Inside a toy robot's shoe, a motor drives the wheel axle through a worm and two gears. A case in two halves holds them; this is the left half, 200,000 a year.

From the axle's centre and the case's middle plane:
- Axle: 2 mm, turning at 160 rpm. Its gear is 16.1 mm across, with its teeth on the other side of the plane; on this side only a 4.5 mm hub reaches out, to 5.8 mm. The wheels begin at 8.3 mm.
- Second gear: 11.0 mm ahead, 16 mm across, free on a fixed 2 mm pin, 14.5 mm long. On this side it ends 1.25 mm from the plane.
- Motor: 20.1 mm across with flats at 15.1 mm, 25 mm long. Its shaft points back, 10.05 mm above the axle, and its front is 20.7 mm ahead, with a 6.1 mm nose. The worm on its shaft is 6 mm across and lies 3.4 to 13.4 mm from that front. At the motor's other end stand a 6.1 mm bearing and, 6.6 mm to either side of the shaft's line, two tags.
- The shoe offers posts of 4.5 mm, 41 mm ahead, and 2.75 mm, 23.2 mm ahead, both 3.2 mm below the axle, with shoulders 1.65 mm from the plane.
- The other half has 2.6 mm holes for two 2.3 x 8 mm tapping screws, one 31.6 mm ahead and 3.2 mm below, one 1.5 mm ahead and 12.3 mm above. Its 1.7 mm holes for pins are 27.2 and 36.0 mm ahead, 3.2 mm below.
- The floor is 11 mm below.
- Loads: 15 N between the gears, 7 N along the motor's shaft when the motor stalls; 41 N and 19 N when a child leans on the robot and pushes it, since the worm holds the wheels.

Gears this small mesh well only if their centres hold, so each half carries the bearings and the motor's seat in one piece, injection moulded in ABS.

The room is 6.3 mm deep behind a 1.2 mm wall. A pad brings the axle's bearing out to 8.0 mm, which lengthens the bore and still clears the wheel by 0.3 mm. The axle runs in a 2.2 mm bore, with a thrust face 0.2 mm from its gear. The second gear ends far from the wall, so a 4.4 mm post reaches in to 1.45 mm to guide it; the pin's hole is closed at its end.

The motor lies in a nest with at most 0.1 mm of play at each flat, so it cannot turn. A plate 1.6 mm thick runs forward with holes of 4.8 and 3.0 mm for the shoe's posts. Two 1.6 mm pins line up the other half, and two bosses with pilot holes take its screws.

The part in CadQuery (millimetres):

```python
"""Gear case left.

y is the height over the floor, z = 0 the case's middle plane and +z its outside.
It is drawn with ahead along +x and the axle at (-21, 11), then mirrored: in the result ahead is -x and the axle is at (21, 11).
"""

import math
import cadquery as cq


def pad(x, y, wide, high, r=0):
    return [(x + i * wide / 2, y + j * high / 2, r) for i, j in ((1, -1), (1, 1), (-1, 1), (-1, -1))]


DRAFT, RIB_DRAFT = 1.0, 0.6
UNDER = -0.5
PILOT_D = 1.8
LEAD_IN = 0.3
BOSS_D = 4.6
PIN_D = 2.0
RUN_D = 2.2
END_PLAY = 0.2
SHOE_SCREW = (20, 7.8)
CASE_PEG = (2.2, 7.8)
JOURNAL_D = 4.6
WORM_MODULE = 0.5
MODULE = 0.7
SHIFT = 0.25
WORM_WHEEL_TEETH, PINION_TEETH, AXLE_TEETH = 30, 10, 21
WORM_PITCH_D = 5
TYRE_D = 22
AXLE = (-21, TYRE_D / 2)
STEP = (AXLE[0] + MODULE * ((PINION_TEETH + AXLE_TEETH) / 2 + SHIFT), AXLE[1])
MOTOR_Z = STEP[1] + (WORM_MODULE * WORM_WHEEL_TEETH + WORM_PITCH_D) / 2 + 0.05
MOTOR_FACE = -0.3
MOTOR_D = 20.1
MOTOR_FLATS = 15.1
MOTOR_LONG = 25
MOTOR_CAP = 5
MOTOR_BOSS_D = 6.1
MOTOR_TAB_X = 6.6
GEAR_HALF = 5.8
WORM_WHEEL_HALF = 1.25
CASE_ROOM, CASE_WALL, CASE_PAD, KEEL, THRUST_D = 6.3, 1.2, 8.0, 1.6, 4.4
CASE_POCKET = [(-29.4, 2.6, 8.3), (-1.6, 2.6, 8.3), (-1.6, 24.6, 0.6), (-14.8, 24.6, 1), (-14.8, 19.4, 1.8), (-29.4, 19.4, 8.3)]
CASE_SCREWS, CASE_PINS = [(10.6, 7.8), (-19.5, 23.3)], [(6.2, 7.8), (15, 7.8)]
GEAR_PIN_LONG = 14.5


def outline(corners, grow, z):
    """A closed outline through corners (x, y, radius), moved outward by grow."""
    points = [cq.Vector(x, y, z) for x, y, _ in corners]
    hand = math.copysign(1, sum(p.x * q.y - q.x * p.y for p, q in zip(points, points[1:] + points[:1])))
    bends = []
    for k, p in enumerate(points):
        a, b = (p - points[k - 1]).normalized(), (points[(k + 1) % len(points)] - p).normalized()
        turn = math.atan2(a.cross(b).z, a.dot(b))
        out = cq.Vector(a.y + b.y, -a.x - b.x, 0).normalized() * hand
        p, convex = p + out * (grow / math.cos(turn / 2)), math.copysign(1, turn * hand)
        r = max(corners[k][2] + grow * convex, 0.1) if corners[k][2] else 0
        leg = r * abs(math.tan(turn / 2))
        bends.append((p - a * leg, p - out * (convex * r * (1 / math.cos(turn / 2) - 1)), p + b * leg, r))
    edges = []
    for (start, middle, end, r), after in zip(bends, bends[1:] + bends[:1]):
        if r:
            edges.append(cq.Edge.makeThreePointArc(start, middle, end))
        edges.append(cq.Edge.makeLine(end, after[0]))
    return cq.Wire.assembleEdges(edges)


def prism(corners, z0, z1, draft=DRAFT, grow=0):
    """The outline at z0, drawn to z1. It narrows on its way by the draft, or widens if that is negative."""
    end_grow = grow - abs(z1 - z0) * math.tan(math.radians(draft))
    return cq.Workplane(obj=cq.Solid.makeLoft([outline(corners, grow, z0), outline(corners, end_grow, z1)], True))


def turned(profile, x, y):
    """A solid of revolution from points (radius, height)."""
    return cq.Workplane("XZ").polyline(profile).close().revolve(360, (0, 0, 0), (0, 1, 0)).translate((x, y, 0))


def peg(x, y, d, z0, z1, draft=DRAFT):
    """A round of diameter d at z0, drafted toward z1 like a prism."""
    return turned([(0, z0), (d / 2, z0), (d / 2 - abs(z1 - z0) * math.tan(math.radians(draft)), z1), (0, z1)], x, y)


def pilot(bore, z0, deep):
    """(radius, height) of a cored hole from its mouth to its end: it has its size a little way in."""
    way, slope = math.copysign(1, deep), math.tan(math.radians(RIB_DRAFT))
    return [(bore / 2 + LEAD_IN, z0), (bore / 2 + 3 * slope, z0 + way * LEAD_IN), (bore / 2 + (3 + LEAD_IN - abs(deep)) * slope, z0 + deep), (0, z0 + deep)]


def along_motor(d, x0, x1):
    plane = cq.Plane(origin=(x0, MOTOR_Z, 0), xDir=(0, 0, -1), normal=(1, 0, 0))
    return cq.Workplane(plane).circle(d / 2).extrude(x1 - x0)


def cradle(grow, level):
    """The motor's can, grown all round."""
    middle = MOTOR_FACE + MOTOR_LONG / 2
    return along_motor(MOTOR_D + 2 * grow, -20, 40).intersect(
        prism(pad(middle, MOTOR_Z, MOTOR_LONG + 2 * grow + 0.2, MOTOR_FLATS + 2 * grow + 0.1), level, 14, RIB_DRAFT)
    )


def case_outside():
    skin = (
        prism(CASE_POCKET, 0, CASE_ROOM + CASE_WALL, grow=CASE_WALL)
        .union(cradle(CASE_WALL + 0.05, 0))
        .cut(prism(pad(MOTOR_FACE + MOTOR_LONG, MOTOR_Z + 9.5, 2 * MOTOR_CAP, 10), -1, 14, -DRAFT))  # open over the motor's end cap, under the instep
    )
    for x, y in (AXLE, STEP):
        skin = skin.union(peg(x, y, 5, GEAR_HALF, CASE_PAD))
    skin = skin.union(prism([(-6, 4.4, 0), (23.4, 4.4, 3), (23.4, 13, 0), (-6, 13, 0)], 0, KEEL))
    skin = skin.union(prism(pad(CASE_SCREWS[1][0] + 0.6, CASE_SCREWS[1][1] - 0.6, 6.6, 6.6, 2.6), 0, KEEL))
    for x, y in CASE_SCREWS:
        skin = skin.union(peg(x, y, BOSS_D, 1, CASE_PAD - 0.2))
    return skin.union(prism(pad(CASE_SCREWS[1][0], CASE_SCREWS[1][1] - BOSS_D / 2, 3.4, 2.4), 1, CASE_ROOM + 0.7))  # joins the upper boss to the wall


def case_inside():
    seats = [(AXLE, RUN_D, GEAR_HALF, CASE_PAD + 0.5), (STEP, PIN_D + 0.06, WORM_WHEEL_HALF, GEAR_PIN_LONG / 2 + 0.15)]
    room = prism(CASE_POCKET, UNDER, CASE_ROOM)
    for (x, y), d, gear, end in seats:  # a thrust face and a bore for the axle and for the step gear's pin
        face = gear + END_PLAY
        mouth = d / 2 + (end - face) * math.tan(math.radians(RIB_DRAFT))
        room = room.cut(peg(x, y, THRUST_D, face, CASE_ROOM + 1, -DRAFT))
        room = room.union(turned([(0, face), (mouth + LEAD_IN, face), (mouth, face + LEAD_IN), (d / 2, end), (0, end)], x, y))
    room = room.union(cradle(0.05, UNDER))
    room = room.union(along_motor(MOTOR_BOSS_D + 0.1, MOTOR_FACE - 3, MOTOR_FACE + MOTOR_LONG + 2))
    room = room.union(prism(pad(MOTOR_FACE + MOTOR_LONG + 0.5, MOTOR_Z, 3, 3.4), UNDER, MOTOR_TAB_X + 1.2))  # for the motor's tags
    for (x, y), d in ((SHOE_SCREW, JOURNAL_D + 0.2), (CASE_PEG, 3)):
        room = room.union(peg(x, y, d, UNDER, KEEL + 0.5, 0))
    for x, y in CASE_SCREWS:
        room = room.union(turned([(0, 0), *pilot(PILOT_D, 0, CASE_PAD)], x, y))
    return room


part = case_outside().cut(case_inside())
for x, y in CASE_PINS:
    part = part.union(turned([(0, 0), (0.8, 0), (0.8, -1.1), (0.5, -1.4), (0, -1.4)], x, y))

result = part.mirror("YZ")
```
